This is the fixed link at the foot of a finger linkage on a powered hand exoskeleton. Take the lower pivot as datum, x toward the wrist, y up.

Two moving members turn on it, each a pair of plates 6.2 mm apart that straddle the link and carry a 2 mm steel pin. One pin is at (0, 0), the other at (9.4, 22.1). They swing about 55°, up to four times a second, without lubrication. At the motor's torque limit the lower pin loads the link with 24 N and the upper with 12 N.

The link is held still in a bracket with two forks, also 6.2 mm wide. Its 2 mm cross pins are at (11.5, −0.5) and (19.5, 18) in the front fork and at (42, 18) in the rear one.

Weight on the hand matters. We need 20 a year.

Two pins must turn dry in this link and three must hold it, all in one plane, so a flat bar does the whole job. I mill it from acetal plate, which runs on steel without oil or bushes. At 6 mm thick it has 0.1 mm each side between the plates.

The turning holes are reamed to 2.03 mm. The lower one sees 24 / (2 × 5.7) = 2.1 MPa. The three fixing holes are 2.0 mm. All five are made in the set-up that cuts the outline, so their spacing depends on one clamping.

The body's outline runs 4 mm outside the centres of the four front holes. The rear pin is far off, so only a 6 mm wide arm reaches back to it, with 3 mm fillets where it leaves the body. A 9 mm hole through the body takes out weight and still leaves 1.4 mm at its thinnest edge. Each pin hole has a small lead-in on one face.

The part in CadQuery (millimetres):

```python
"""Long root link."""

from math import cos, radians, sin
import cadquery as cq

ROOT, LEAN = 24, 23  # between the root pivots, and how far their line leans back
LINK_R = 4
BAR_T = 6
EDGE = 0.3
ROOT_PINS, STAY_PIN, STAY_R = [(11.5, -0.5), (19.5, 18)], (42, 18), 3
PIN_D = 2
PIVOT_HOLE, ROOT_HOLLOW = 2.03, (13.5, 9, 9)  # the reamed acetal runs dry on the pins; a hole that lightens the root link

ROOT_TOP = (ROOT * cos(radians(90 - LEAN)), ROOT * sin(radians(90 - LEAN)))

stay = (
    cq.Workplane("XY")
    .center((ROOT_PINS[1][0] + STAY_PIN[0]) / 2, STAY_PIN[1])
    .slot2D(STAY_PIN[0] - ROOT_PINS[1][0] + 2 * STAY_R, 2 * STAY_R)
    .extrude(BAR_T)
)

link = (
    cq.Workplane("XY")
    .polyline([(0, 0), *ROOT_PINS, ROOT_TOP])
    .close()
    .offset2D(LINK_R)
    .extrude(BAR_T)
    .union(stay)
)

# the corners where the stay leaves the link
link = (
    link.edges("|Z")
    .filter(lambda e: abs(abs(e.Center().y - STAY_PIN[1]) - STAY_R) < 0.01 and e.Center().x < STAY_PIN[0] - 1)
    .fillet(3)
)
link = link.faces("<Z or >Z").edges().chamfer(EDGE)

# bores whose mouths are chamfered, and the plain hollow
result = (
    link.faces(">Z").workplane(origin=(0, 0, 0))
    .pushPoints([(0, 0), ROOT_TOP])
    .cskHole(PIVOT_HOLE, PIVOT_HOLE + 2 * EDGE, 90)
    .faces(">Z").workplane(origin=(0, 0, 0))
    .pushPoints([*ROOT_PINS, STAY_PIN])
    .cskHole(PIN_D, PIN_D + 2 * EDGE, 90)
    .faces(">Z").workplane(origin=(0, 0, 0))
    .pushPoints([ROOT_HOLLOW[:2]])
    .hole(ROOT_HOLLOW[2])
)
```
